This part carries the top of a robot's head, about 0.4 kg in all, above a spinning lidar whose view to the front must stay free. From the head's axis, with angles from the left toward the rear, three 8 mm posts with M4 threads stand at 55 mm radius, at 28°, 90° and 152°. A second lidar sits on top, with a 44 mm dome that hangs down through the middle and four M3 threads on a 72 mm circle, at 45°, 135°, 225° and 315°; a lamp ring of 119 mm bore and 126 mm outside rests round the rim, and a cap above is held at three places on a 107 mm circle, at 60°, 180° and 300°. One 4 mm cable in a 7 mm grommet comes up at 55 mm radius and 112°. Allow for shocks of 10 g; 20 a year.

All the interfaces lie in one plane, so a flat disc does the job: 3 mm 6061 sheet, laser-cut, tumbled to take off the burrs, and anodised.

The posts stand only at the rear, so the load overhangs. At 10 g it is about 40 N, 26 mm ahead of the two front posts: 1 N m over roughly 100 mm of sheet, or 7 MPa. Three millimetres is ample, and gives the cap's M3 threads six turns.

The disc is 124 mm across. The lamp ring gets a 2.5 mm ledge to stand on, and the plate's edge stays hidden under it. The middle hole is 46 mm, 1 mm clear round the dome. Plain clearance holes take the post and lidar screws, and a 7 mm hole the grommet.

CAD program (FreeCAD, mm):

```python
"""Crown plate."""

import math
import FreeCAD as App
import Part
from FreeCAD import Vector

CLEARANCE = {3: 3.4, 4: 4.5}


def polar(radius, angle):
    return radius * math.cos(math.radians(angle)), radius * math.sin(math.radians(angle))


def bolt_circle(count, across):
    return [polar(across / 2, 360 * (k + 0.5) / count) for k in range(count)]


SHELF_D = 124
MAST_R = 55
MAST_ANGLES = (28, 90, 152)
CROWN_T = 3
DOME_D = 44
GROMMETS = {"Crown": (4, 7, CROWN_T)}

MAST_SPOTS = [polar(MAST_R, a) for a in MAST_ANGLES]
DOME_SCREWS = bolt_circle(4, 72)
CAP_SCREWS = bolt_circle(3, 107)


def drill(d, spots):
    """Cutters of diameter d that run through the plate at the spots."""
    return [Part.makeCylinder(d / 2, CROWN_T + 2, Vector(x, y, -1)) for x, y in spots]


HEAD_CABLE_ANGLE = 112
HEAD_CABLE = polar(MAST_R, HEAD_CABLE_ANGLE)


def make_crown_plate():
    plate = Part.makeCylinder(SHELF_D / 2, CROWN_T)
    holes = drill(DOME_D + 2, [(0, 0)]) + drill(GROMMETS["Crown"][1], [HEAD_CABLE])
    holes += drill(CLEARANCE[4], MAST_SPOTS) + drill(CLEARANCE[3], DOME_SCREWS) + drill(3, CAP_SCREWS)
    return plate.cut(holes)


result = make_crown_plate()
Part.show(result)
```
